A forward-looking camera stands between the two decks of a small rover, on this piece. Datum: the lower deck's top face, midway across.

- The decks' facing sides are 40 mm apart. Each deck is 3 mm thick and has two through slots, 10.4 x 3.4 mm, centred 13 mm either side.
- The camera's lens block is 8.5 mm square, centred 20.5 mm above the datum, and must look through.
- Two M2 screws hold the camera, 10.5 mm either side of the lens's centre, at its height.
- Nothing may stand above the upper deck or below the lower one.
- The camera weighs a few grams. The upper deck is laid on last.
- One a rover, 500 a year.

The load is negligible, so the plate only has to hold the lens in place and go together easily. It is 3 mm acrylic, laser-cut without a tool, and the decks' slots suit that thickness.

Two tabs at the top and two at the bottom enter the slots with 0.2 mm of play at each side. Once the upper deck is on, the plate is trapped and needs no fasteners of its own. The body is 39.6 mm high in the 40 mm gap, so the decks seat on their posts and not on the plate. The tabs are 3 mm long: flush below, and 0.4 mm under the upper surface.

The width of 36 mm ends at the tabs' outer edges. The window is 8.9 mm square, 0.2 mm clear of the lens block all round. The 2.4 mm screw holes lie 4.8 mm from it.

The part in FreeCAD (millimetres):

```python
"""Camera plate. Its origin is the middle of the edge that stands on the base deck."""

import FreeCAD as App
import Part
from FreeCAD import Vector

WHEEL_D = 65
AXLE_Z = WHEEL_D / 2
AXLE_DROP = 15.5  # from the underside of the base deck
SHEET, DECK_GAP = 3, 40
BASE_Z = AXLE_Z + AXLE_DROP
FLOOR_Z = BASE_Z + SHEET
TAB_W = 10
TAB_X = 13
TAB_PLAY = 0.2
M2_HOLE = 2.4
PLATE_W = 2 * TAB_X + TAB_W
LENS_Z = 71.5
LENS_BLOCK = 8.5
CAMERA_PITCH = 21

height = DECK_GAP - 2 * TAB_PLAY
plate = Part.makeBox(PLATE_W, height, SHEET, Vector(-PLATE_W / 2, 0, 0))
tabs = [
    Part.makeBox(TAB_W, height + 2 * SHEET, SHEET, Vector(x - TAB_W / 2, -SHEET, 0))
    for x in (-TAB_X, TAB_X)
]
plate = plate.multiFuse(tabs).removeSplitter()

lens_y = LENS_Z - FLOOR_Z
lens_w = LENS_BLOCK + 2 * TAB_PLAY
plate = plate.cut(
    Part.makeBox(lens_w, lens_w, SHEET + 2, Vector(-lens_w / 2, lens_y - lens_w / 2, -1))
)
for x in (-CAMERA_PITCH / 2, CAMERA_PITCH / 2):
    plate = plate.cut(Part.makeCylinder(M2_HOLE / 2, SHEET + 2, Vector(x, lens_y, -1)))

result = plate
Part.show(result)
```
